Around a wafer dryer's rotor, up to 296 mm across and turning at up to 2,800 rpm, goes a round wall that catches the spray. The bowl's axis falls 10° to the rear. Depths run from the wall's front edge.

- Front: a 316L ring of 310 mm bore. Rear: a flat 316L back plate at depth 252. No ledges inside.
- Drain channel: 54 mm wide outside, along the whole bottom, open to the bowl.
- Three nozzle pads, each 32 mm wide, sit in the wall, centred at depth 128. Two are 228 mm long, 30° to each side of the top; one is 110 long, at the top.
- A saddle supports the wall from below at depth 42.
- A heater mat on the left keeps it at 60 °C, at most 85.
- Deionized water; the inside must shed no particles.
- 120 a year.

Rolled sheet suits a plain cylinder at 120 a year. The blank, about 926 x 252 mm, is laser-cut flat with the outlines of all three pad slots only etched on it, then rolled to a 310 mm bore. That matches the front ring, so water meets no step. The slots are cut out along these lines after rolling. Cut before, the long ones would leave only 24 of the 252 mm width to bend, and the sheet would kink there and stay nearly flat between them. The material is 316L, as on the parts it is welded to; it stands deionized water and takes electropolish.

The cylinder stays open by 54 mm along the bottom. The drain channel closes this gap, so the wall needs no lengthwise seam of its own, and water drops straight into the channel. Over its length the bowl falls 252 x sin 10° = 44 mm to the rear.

The long slots stop 14 mm short of the front edge and 10 mm short of the rear one. These strips keep both rims whole for welding. About 49 mm of wall remains between neighbouring slots.

Sheet of 2 mm is enough, because ring, back plate and saddle hold it round.

The part in CadQuery (millimetres):

```python
"""Bowl shell. Rolled, open along the bottom for the channel; z = 0 is its front edge."""

from math import asin, degrees
import cadquery as cq

DOOR_T = 20
BOWL_R = 155
RING_H = 28
SHELL_T = 2
BACK_W = -300
SHELL_W = -DOOR_T - RING_H
SHELL_L = SHELL_W - BACK_W
CHANNEL_B = 54
PAD_B = 32
PAD_W = -176
MANIFOLD_L = 228
IONIZER_L = 110
PAD_ANGLES = (30, -30, 0)
PAD_LENGTHS = (MANIFOLD_L, MANIFOLD_L, IONIZER_L)


def shell_gap(width):
    """Half the angle of a cut in the shell that takes something so wide."""
    return degrees(asin(width / 2 / BOWL_R))


def shell_strip(start, arc, middle, length, thickness=SHELL_T):
    return (
        cq.Workplane("XZ")
        .moveTo(BOWL_R + SHELL_T / 2, middle)
        .rect(thickness, length)
        .revolve(arc, (0, 0, 0), (0, 1, 0))
        .rotate((0, 0, 0), (0, 0, 1), start)
    )


result = shell_strip(shell_gap(CHANNEL_B) - 90, 360 - 2 * shell_gap(CHANNEL_B), -SHELL_L / 2, SHELL_L)
for angle, length in zip(PAD_ANGLES, PAD_LENGTHS):
    result = result.cut(
        shell_strip(90 - angle - shell_gap(PAD_B), 2 * shell_gap(PAD_B), PAD_W - SHELL_W, length, 3 * SHELL_T)
    )
```
